The jaw of a pneumatic gripper swings on this pin.

Across the gripper, from one outer face to the other, the pin passes:
- a 2.5 mm cover plate with a 6.3 mm hole;
- an aluminium cheek, 8.85 mm, with a 5.95 mm hole;
- a 16.3 mm gap, holding a jaw with a bronze bush of 6 mm bore, 16 long;
- a second cheek and cover plate like the first.

That makes 39 mm in all. Some 5 mm is free beyond each plate.

The jaw presses on the pin with up to 1,530 N and swings 23 degrees, a million times between overhauls. Only the bush may wear; the aluminium holes must not. The pin must stay in when the gripper is knocked, yet come out in a workshop so that the bush can be renewed. Grease and drawing oil are present. 1,600 a year are needed.

To save the aluminium from wear, the pin must stand still in the cheeks. It is ground to 5.97 mm, a 0.02 press in their 5.95 holes, and still runs free in the 6 mm bush.

Spread over the gap, 1,530 N bends it with about 3.1 Nm, or 150 MPa, and the bush sees some 16 MPa. Hardened 100Cr6 carries that easily and gives the bronze a hard partner.

The press alone might creep under knocks. An 8 mm head, 2 thick, stops one side, and a groove for a 4 mm E-clip the other. The groove begins 39.3 mm from the head, 0.3 more than the stack, so the clip goes on without force. With the clip off, the pin presses out from the groove's end.

It is turned from bar, hardened and ground; the 60 degree centre in its end supports it. A 0.5 chamfer starts it in the holes.

CAD program (CadQuery, mm):

```python
"""Pivot pin."""

import math
import cadquery as cq

PIN_RUN = 0.03
LEAD = 0.5
BODY_W = 34
PIVOT_D = 6
PIVOT_HEAD_D, PIVOT_HEAD_T, PIVOT_END, CENTRE_DEPTH = 8, 2, 1.5, 1.5
E_GROOVE_D = 4
E_GROOVE_W = 0.8
PLATE_T = 2.5
PIVOT_GRIP = BODY_W + 2 * PLATE_T + 0.3

length = PIVOT_GRIP + E_GROOVE_W + PIVOT_END

head = cq.Workplane("XY").circle(PIVOT_HEAD_D / 2).extrude(-PIVOT_HEAD_T)
shank = cq.Workplane("XY").circle((PIVOT_D - PIN_RUN) / 2).extrude(length)
groove = (
    cq.Workplane("XY", origin=(0, 0, PIVOT_GRIP))
    .circle(PIVOT_D)
    .circle(E_GROOVE_D / 2)
    .extrude(E_GROOVE_W)
)
# 60 degree centre hole
centre = (
    cq.Workplane("XZ")
    .polyline([
        (0, length - CENTRE_DEPTH),
        (CENTRE_DEPTH * math.tan(math.radians(30)), length),
        (0, length),
    ])
    .close()
    .revolve(360, (0, 0, 0), (0, 1, 0))
)

result = (
    head.union(shank)
    .faces("<Z or >Z")
    .edges()
    .chamfer(LEAD)
    .cut(groove)
    .cut(centre)
)
```
